- Ties a machine's front frame to its column, one at each side, at the same height.
- Datum: the column's side face, at the height of the joint.
- Column: two M4 threads in that face, 8 above and 8 below the datum, 36 behind the frame's rear face. The column's face begins 26 behind the frame's and is 20 deep.
- Frame: one M3 thread in its rear face, 11 outward from the column's side, at datum height.
- Room: a side cover 16.5 outward from the column.
- Load: 25 N front to back, its share of a 50 N push on the machine's front.
- Hidden, indoors, dry.
- 300 a year, left and right together.

Two faces at right angles, 26 mm apart, call for a simple angle. It is laser-cut from 1.5 mm galvanised sheet and bent once, and the zinc is finish enough inside the covers.

The long leg lies on the column and runs 43 back from the frame, with two 4.5 holes for the M4 screws. The short leg lies on the frame's rear face and has one 3.4 hole. It ends 15.5 from the column, 1 mm inside the cover. Both legs are 30 high.

At the corner, 25 N × 10.25 mm on a section of 30 × 1.5 gives 23 MPa.

All holes are symmetrical about mid-height, so the same piece turned over fits the other side. The clearance in the holes takes up small differences between frame and column.

CAD program (OpenSCAD, mm):

```openscad
// Lower stay.

$fn = 96;
eps = 0.01;

CLEARANCE_3 = 3.4;
CLEARANCE_4 = 4.5;
SHEET = 1.5;
BEND_R = 1.5;
BEND = SHEET + BEND_R;
LOWER_Y = 77;
SPIGOT_L = 11;
STAY_X = 111;
STAY_H = 30;
STAY_FLANGE = 15.5;
STAY_FRONT = LOWER_Y + SPIGOT_L;
STAY_HOLES = [-8, 8];
COLUMN_Y = 134;
COLUMN_W = 200;
COLUMN_T = 20;
COLUMN_MID = COLUMN_Y - COLUMN_T / 2;

// Points on a quarter of the bend, from the long leg to the short one.
function bend(r) = [for (i = [0 : $fn / 4])
    let (a = 180 + i * 360 / $fn) [BEND + r * cos(a), BEND + r * sin(a)]];

function reversed(points) = [for (i = [len(points) - 1 : -1 : 0]) points[i]];

// A long leg along y, and a short leg toward +x with one hole.
module angle(length, height, leg, leg_hole) {
    difference() {
        linear_extrude(height, center = true)
            polygon(concat(
                [[0, length]],
                bend(BEND),
                [[leg, 0], [leg, SHEET]],
                reversed(bend(BEND_R)),
                [[SHEET, length]]
            ));
        translate([leg_hole, -eps, 0])
            rotate([-90, 0, 0])
                cylinder(d = CLEARANCE_3, h = SHEET + 2 * eps);
    }
}

y = COLUMN_MID - STAY_FRONT;

difference() {
    angle(y + 7, STAY_H, STAY_FLANGE, STAY_X - COLUMN_W / 2);
    for (z = STAY_HOLES)
        translate([-eps, y, z])
            rotate([0, 90, 0])
                cylinder(d = CLEARANCE_4, h = SHEET + 2 * eps);
}
```
